Wear and tolerances in a floating coupling would show as a knock at each reversal. This part closes that gap from the front of the load plate and then takes the push. Datum: the plate's front face, measured inward.

- Plate: M30 x 1.5 thread from the face to 12 mm deep.
- Bronze pad: 23 mm across, with a 6 mm grease hole and 0.3 mm chamfers, flat back at 9 mm nominal. It slides up to 2.5 mm to every side on this part, in grease.
- Push: 7 kN through the pad.
- Setting by hexagon key: 20 N m once to bed the seats, then 0.2 N m with thread lock. It is undone at each service.
- A load is bolted over the hole, so nothing may stand out, even with the tolerances added up.
- 1,200 a year.

A headless screw, turned and threaded from tempered 42CrMo4, does both jobs. It is 8 mm long and so ends 1 mm below the plate's face, which is the room for tolerances.

Chamfers of 1 mm leave a flat sliding face of 28 mm, just what a 23 mm pad needs to move 2.5 mm each way. They also leave 6 mm of full thread. At 7 kN that is 7,000 / (π x 28.5 x 6) = 13 MPa of nominal shear.

The socket is 12 mm across flats and 4.5 mm deep. Its pilot is bored to 12.3 mm with a flat bottom, so the broach cuts only the corners, and 1 mm deeper to leave room for the chips. A twist drill of that size can't finish it: its point is 3.7 mm long and would come through the sliding face. The flat bottom leaves a floor of 2.5 mm behind the pad. As a clamped disc under the pad's 19 MPa, it bends at about 90 MPa.

The model, in build123d:

```python
"""Adjusting screw. z = 0 is the face that the thrust pad slides on, 9 mm inside the plate's front face; z points outward."""

from build123d import *

ADJUSTER_THREAD = 30
ADJUSTER_L = 8  # ends 1 below the plate's front face, which is the room for the tolerances of plate and coupling
ADJUSTER_CHAMFER = 1
ADJUSTER_KEY = 12
ADJUSTER_SOCKET_DEPTH = 4.5
ADJUSTER_PILOT = 12.3  # bored with a flat bottom before the socket is broached
ADJUSTER_PILOT_DEPTH = 5.5
ABOVE = (Align.CENTER, Align.CENTER, Align.MIN)

with BuildPart() as screw:
    Cylinder(ADJUSTER_THREAD / 2, ADJUSTER_L, align=ABOVE)
    with Locations((0, 0, ADJUSTER_L)):
        Hole(ADJUSTER_PILOT / 2, ADJUSTER_PILOT_DEPTH)
    levels = screw.edges().filter_by(GeomType.CIRCLE).group_by(Axis.Z)
    chamfer(levels[0] + levels[-1], ADJUSTER_CHAMFER)
    with BuildSketch(Plane.XY.offset(ADJUSTER_L)):
        RegularPolygon(ADJUSTER_KEY / 2, 6, major_radius=False)
    extrude(amount=-ADJUSTER_SOCKET_DEPTH, mode=Mode.SUBTRACT)

result = screw.part
```
